This is the ring-shaped rotor of a gerotor motor, driven round by a six-lobed rotor inside it at 6/7 of the shaft's speed. The lobed rotor's centre lies 2.8 mm from this one's; its tips reach 21.77 mm from its own centre, and its flanks are generated to run against round teeth of 8 mm radius centred on a 27 mm radius, with 0.03 mm clearance. Outside, the piece floats on oil in a 58 mm aluminium bore, and flat faces 14.60 mm apart close its ends; total end play must be 0.02 to 0.05 mm. Pockets on one side carry up to 172 bar, on the other almost none, and they swap as it turns. Annual need is 20,000.

A six-lobed partner needs seven teeth, so the inside is seven 8 mm radius arcs on the 27 mm circle. The pocket floors lie at 24.8 mm radius. The partner's tips come within 21.77 + 2.8 = 24.57 mm of this centre, so they clear the floors by 0.23 mm and the teeth alone do the sealing.

The outside is 57.94 mm, 0.06 mm under its bore, which leaves a rim of 4.2 mm behind each pocket. Every turn loads and unloads this rim, so the teeth join the floors through 3 mm fillets.

The shape is the same all through its width and suits pressing and sintering in steel. Stock is left all over: the flanks are sized in a press, then the part is hardened in gas, which keeps it rounder than a liquid quench, and the rim and faces are ground. The 14.56 mm width gives 0.04 mm of end play.

CAD program (CadQuery, mm):

```python
"""Outer rotor."""

import cadquery as cq

TEETH = 7
TOOTH_CIRCLE = 27
TOOTH_R = 8
ROOT_R = 24.8
ROOT_FILLET = 3
ROTOR_BORE, ROTOR_PLAY, SIDE_PLAY = 58, 0.06, 0.04
RING_W = 14.6
ROTOR_W = RING_W - SIDE_PLAY

stock = 0

base = cq.Workplane("XY", origin=(0, 0, -stock))
height = ROTOR_W + 2 * stock

teeth = (
    base.polarArray(TOOTH_CIRCLE, 0, 360, TEETH)
    .circle(TOOTH_R + stock)
    .extrude(height)
)
pockets = (
    base.circle(ROOT_R - stock)
    .extrude(height)
    .cut(teeth)
    .edges("|Z")
    .fillet(ROOT_FILLET - stock)
)
rotor = (
    base.circle((ROTOR_BORE - ROTOR_PLAY) / 2 + stock)
    .extrude(height)
    .cut(pockets)
)

result = rotor
```
